- Joins one arm of a test head hinge to its shaft, and lets the arm be levelled by ±1° before it is clamped.
- Datum: shaft axis and the arm's inner face; the sleeve is on the inner side.
- Shaft: 65 mm, with an 18 mm key on top, standing 4 mm proud.
- Slit taper sleeve, 1:12: 82 mm diameter at the hub's mouth, 64 mm from the datum, and 44 mm inside the hub. Six M6 screws on a 95 mm circle, the first 30° from the top, draw it in. Estimated grip 1,200 N·m.
- Arm: 20 mm plate, 90 mm bore, five M12 threads on a 140 mm circle at 60° steps, the top place empty.
- Levelling block on the outer side: two M10 at 76 mm up, 14 mm either side; two 12 mm dowels at 72 mm up, 33 mm either side.
- Load: 843 N·m.
- 120 a year.

Clamping without play and turning by a degree pull in different directions, so the hub does them at separate places. Inside, a 1:12 taper 50 mm deep takes the sleeve and leaves 6 mm for drawing it in. The estimated 1,200 N·m of grip covers the 843 asked, and is to be tested. The key groove catches only the last 33 mm, behind the taper, so the key is a back-up.

Outside, an 89.9 mm spigot carries the arm. It is 19 mm long and stays inside the 20 mm plate. The flange's bolt holes are 14.5 mm, and 1.25 mm of play at 70 mm radius gives the degree.

The flange is 184 mm across and 14 mm thick, with nearly 7 mm of metal outside the dowels. The body is 108 mm, which puts the M6 threads mid-wall. All of this is round, so it is turned from C45, then broached and drilled.

The model, in FreeCAD:

```python
"""Arm hub. z runs outward along the shaft from the hub's mouth, so the arm's inner face is at z = 64; x points up."""

import math
import FreeCAD as App
import Part
from FreeCAD import Vector

PITCH = {3: 0.5, 4: 0.7, 5: 0.8, 6: 1, 8: 1.25, 10: 1.5, 12: 1.75, 16: 2, 20: 2.5}  # ISO 261 coarse
TAP_DRILL = {3: 2.5, 4: 3.3, 5: 4.2, 6: 5, 8: 6.8, 10: 8.5, 12: 10.2, 16: 14, 20: 17.5}
LEAD_IN = 0.5
SHEAR_DOWEL = 12
SHEAR_DOWEL_HOLE = SHEAR_DOWEL - 0.02


def polar(radius, angle):
    return radius * math.cos(math.radians(angle)), radius * math.sin(math.radians(angle))


SHAFT_D = 65
ARM_KEY_W, ARM_KEY_PROUD = 18, 4.4  # DIN 6885 A: proud is the hub's groove
HUB_D, HUB_LENGTH, FLANGE_D, FLANGE_T, HUB_SPIGOT = 108, 50, 184, 14, (90, 19)
SPIGOT_PLAY = 0.1  # the arm turns on the spigot when it is levelled
HUB_END = HUB_LENGTH + FLANGE_T + HUB_SPIGOT[1]
ARM_BOLTS = [polar(140 / 2, 60 * k) for k in range(1, 6)]  # (up, across) on a 140 circle
ARM_BOLT_HOLE = 14.5
ADJUSTER_BOLTS, ADJUSTER_DOWELS = [(76, s * 14) for s in (-1, 1)], [(72, s * 33) for s in (-1, 1)]  # (up, across)
TAPER_D, TAPER, TAPER_DEPTH = 82, 1 / 12, 50  # at the hub's mouth; on the diameter
SLEEVE_SCREW_R = 47.5
DRAW_SCREWS = [polar(SLEEVE_SCREW_R, 30 + 60 * k) for k in range(6)]  # tightened crosswise to 10 N m: each sleeve then holds 1200 N m


def turned(section):
    """Revolves a half section [(radius, z), ...] about z."""
    points = [Vector(r, 0, z) for r, z in section]
    face = Part.Face(Part.makePolygon(points + points[:1]))
    return face.revolve(Vector(0, 0, 0), Vector(0, 0, 1), 360)


def blind_tapped_hole(d, depth):
    """Blind tapped holes end in the drill's point."""
    r, core_r = d / 2, TAP_DRILL[d] / 2
    core_depth = depth + 3 * PITCH[d]
    tip = core_depth + core_r / math.tan(math.radians(59))
    return turned([(0, -0.5), (r, -0.5), (r, depth), (core_r, depth), (core_r, core_depth), (0, tip)])


def flange_holes(points, d):
    """Holes through the flange at these (up, across) points."""
    return [Part.makeCylinder(d / 2, FLANGE_T + 1, Vector(u, v, HUB_LENGTH - 0.5)) for u, v in points]


def chamfered(section):
    """A half section whose corners (radius, z, c) are broken by c."""
    points = []
    for k, p in enumerate(section):
        if len(p) == 2:
            points.append(p)
            continue
        for q in (section[k - 1], section[(k + 1) % len(section)]):
            t = p[2] / math.hypot(q[0] - p[0], q[1] - p[1])
            points.append((p[0] + (q[0] - p[0]) * t, p[1] + (q[1] - p[1]) * t))
    return points


def arm_hub_section():
    body, flange, spigot, free = HUB_D / 2, FLANGE_D / 2, (HUB_SPIGOT[0] - SPIGOT_PLAY) / 2, SHAFT_D / 2 + 0.5
    face = HUB_LENGTH + FLANGE_T
    return chamfered([(TAPER_D / 2, 0, LEAD_IN), (body, 0, LEAD_IN), (body, HUB_LENGTH), (flange, HUB_LENGTH, 1), (flange, face, 1), (spigot, face),
                      (spigot, HUB_END, 1), (free, HUB_END, LEAD_IN), (free, TAPER_DEPTH), ((TAPER_D - TAPER * TAPER_DEPTH) / 2, TAPER_DEPTH)])


piece = turned(arm_hub_section())

keyway = Part.makeBox(SHAFT_D / 2 + ARM_KEY_PROUD, ARM_KEY_W, HUB_END + 2, Vector(0, -ARM_KEY_W / 2, -1))
piece = piece.cut(keyway)

draw_screw_hole = blind_tapped_hole(6, 23)
holes = [
    *[draw_screw_hole.translated(Vector(u, v, 0)) for u, v in DRAW_SCREWS],
    *flange_holes(ARM_BOLTS, ARM_BOLT_HOLE),
    *flange_holes(ADJUSTER_BOLTS, 10),  # tapped
    *flange_holes(ADJUSTER_DOWELS, SHEAR_DOWEL_HOLE)]  # reamed
piece = piece.cut(holes)

result = piece
Part.show(result)
```
